- Carries the drive for a robot's wrist bend along the forearm, as the middle one of three shafts that run one inside another.
- Datum: the rear face of its ball bearing (30 x 55 x 13), which sits from 0 to 13 mm. Plus is toward the wrist.
- Gear: 30 mm bore, hub from −26 to −3, with an 8 mm keyway. A 3 mm spacer follows it.
- Wrist end: slides into a 30 mm socket with an 8 mm keyway, from 867 to 911.
- Outside it: a tube of 36 mm bore, from 14 to 849, turning separately.
- Inside it: a 20 mm shaft turning at up to 2,090 rpm. Two bushes, 20 x 22 x 20, steady that shaft, at 204 to 224 and 660 to 680.
- Torque 75 N m at peak, both ways; about 1,140 rpm.
- 600 a year.

The two neighbours leave a ring between 20 and 36 mm for this shaft. I take 32 mm outside, which clears the outer tube by 2 mm all round. Both ends are 30 mm.

A plain step up to 32 mm is too low to be the bearing's shoulder. Its flat would end at 31 mm, where a 0.5 mm chamfer begins, and the bearing's corner of at least 1 mm leaves its inner ring no flat side below 32 mm. So the shaft has a collar of 35 mm from 13 to 18. The collar's flat reaches 34 mm, and it still clears the outer tube by 0.5 mm all round.

The bore is 21 mm in the middle and 22 mm from each end up to a bush. Each bush is pushed in from its own end and stops near the step, so the long middle needs no fit.

Torque is no trouble: 75 N m in a 30 by 22 mm tube is 20 MPa. The keyseats are the tight spot. An ordinary 8 x 7 key sits 4 mm deep and would just break into the bore. I use a flat 8 x 5 key, seated 2.5 mm, which leaves 1.5 mm. The gear's key is 22 mm long and bears 5,000 / (14 × 2.5) = 143 MPa at peak.

That pressure and the thin wall call for 42CrMo4. The shaft is turned and bored from both ends, 936 mm long.

CAD program (OpenSCAD, mm):

```openscad
// J5 shaft, along z toward the wrist. The brief's datum, the rear face of the ball bearing, is at z = 196.

$fn = 96;

LEAD = 0.5;  // lead-in chamfer
PRESS = 0.02;
PLAY = 0.05;
SNUG = 0.012;
KEY = [8, 2.5];  // DIN 6885, flat on the tubes: width, depth of seat
BEARING = [30, 55, 13];  // 6006

J5_BEARING_X = 196;
J5_SHOULDER = J5_BEARING_X + BEARING[2];
STEADY = [20, 22, 20];  // two bushes in the J5 tube, at the ends of its reamed bores, lift the J6 shaft's first whirl to 5000 rpm; it turns at 2090
STEADY_X = [420, 856];

// steps of [diameter, up to z]
START = 170;
OUTSIDE = [
    [30 + PRESS, J5_BEARING_X - 1],
    [30 + SNUG, J5_SHOULDER],
    [35, J5_SHOULDER + 5],  // the collar of 35 is the bearing's shoulder
    [32, 1062],
    [30 - PLAY / 2, 1106]
];
INSIDE = [
    [STEADY[1], STEADY_X[0]],
    [STEADY[1] - 0.3, STEADY_X[0] + 1],
    [21, STEADY_X[1] - 1],
    [STEADY[1] - 0.3, STEADY_X[1]],
    [STEADY[1], 1106]
];
SHAFT_KEYS = [[30, 182, 22], [30, 1084, 40]];  // shaft, z, long

function reversed(points) = [for (k = [len(points) - 1 : -1 : 0]) points[k]];

// [radius, z] along turned steps, with a lead-in on each edge; side -1 is a bore.
function contour(start, steps, side = 1) = [
    for (k = [0 : len(steps) - 1])
        let (
            d = steps[k][0],
            r = d / 2,
            begin = k > 0 ? steps[k - 1][1] : start,
            end = steps[k][1],
            before = k > 0 ? side * (d - steps[k - 1][0]) : 9,
            after = k < len(steps) - 1 ? side * (d - steps[k + 1][0]) : 9
        )
        each concat(
            before > 3 * LEAD ? [[r - side * LEAD, begin], [r, begin + LEAD]] : [[r, begin]],
            after > 3 * LEAD ? [[r, end - LEAD], [r - side * LEAD, end]] : [[r, end]]
        )
];

module lathe(start, outside, inside) {
    rotate_extrude()
        polygon(concat(contour(start, outside), reversed(contour(start, inside, -1))));
}

module key_outline(long) {
    wide = KEY[0];
    hull()
        for (y = [-1, 1])
            translate([0, y * (long - wide) / 2])
                circle(d = wide);
}

module keyseat(shaft, z, long) {
    translate([shaft / 2 - KEY[1], 0, z])
        rotate([90, 0, 90])
            linear_extrude(shaft / 2 + KEY[1])
                key_outline(long);
}

difference() {
    lathe(START, OUTSIDE, INSIDE);
    for (key = SHAFT_KEYS)
        keyseat(key[0], key[1], key[2]);
}
```
